In an ice cream freezer, liquid refrigerant has to run from the condenser to a receiver. Both have solder sockets for 6 mm pipe, 10 mm deep. Taking the mouth of the condenser's socket as the origin (x right, y rearwards, z up, in mm), that socket opens to the left, and the receiver's mouth lies at (−56, −202, 80) and opens to the rear. The pressure can reach 32 bar, the compressor on the same base shakes a little, and 200 units are built a year.

Copper is what refrigeration sockets are made for: it bends cold and brazes easily. I use 6 mm tube with a 1 mm wall. At 32 bar its hoop stress is 3.2 × 4 / 2 = 6.4 MPa, so the wall is there for clean bends and handling rather than for pressure.

The two mouths face in different directions and lie at different heights. The shortest route along the three axes goes left out of the condenser, up 80 mm, then forward into the receiver. That needs only two right-angle bends, and no joint between the ends.

Both bends have a radius of 20 mm, a little over three diameters, so one bending former does both. Between them 40 mm stay straight for the bender's clamp. Each end goes the full 10 mm into its socket, and the cut length is about 341 mm. The long forward leg can flex slightly, which spares the brazed joints when the base shakes.

The part in build123d (millimetres):

```python
"""Liquid pipe. The mouth of the condenser's socket lies at (-204, 822, 180) here, not at the origin; x runs right, y rearwards and z up."""

from build123d import *

CUT = Mode.SUBTRACT
SOCKET = 10
CONDENSER_Y = 795
CONDENSER = (380, 55, 390)
PIPE_R = 20
VALVE_X = -260
VALVE_YS = (560, 680)
RECEIVER_D = 90
RECEIVER_IN_Z = 260
LIQUID_OUT = (-CONDENSER[0] / 2 - 14, CONDENSER_Y + 27, 180)
LIQUID_RUN = [(LIQUID_OUT[0] + SOCKET, *LIQUID_OUT[1:]), (VALVE_X, *LIQUID_OUT[1:]), (VALVE_X, LIQUID_OUT[1], RECEIVER_IN_Z), (VALVE_X, VALVE_YS[0] + RECEIVER_D / 2 + 5, RECEIVER_IN_Z)]
run = LIQUID_RUN
d = 6
radius = PIPE_R
wall = 1

with BuildPart() as piece:
    with BuildLine() as path:
        FilletPolyline(*run, radius=radius)
    with BuildSketch(Plane(run[0], z_dir=Vector(run[1]) - Vector(run[0]))):
        Circle(d / 2)
        Circle(d / 2 - wall, mode=CUT)
    sweep(path=path.wire())

result = piece.part
```
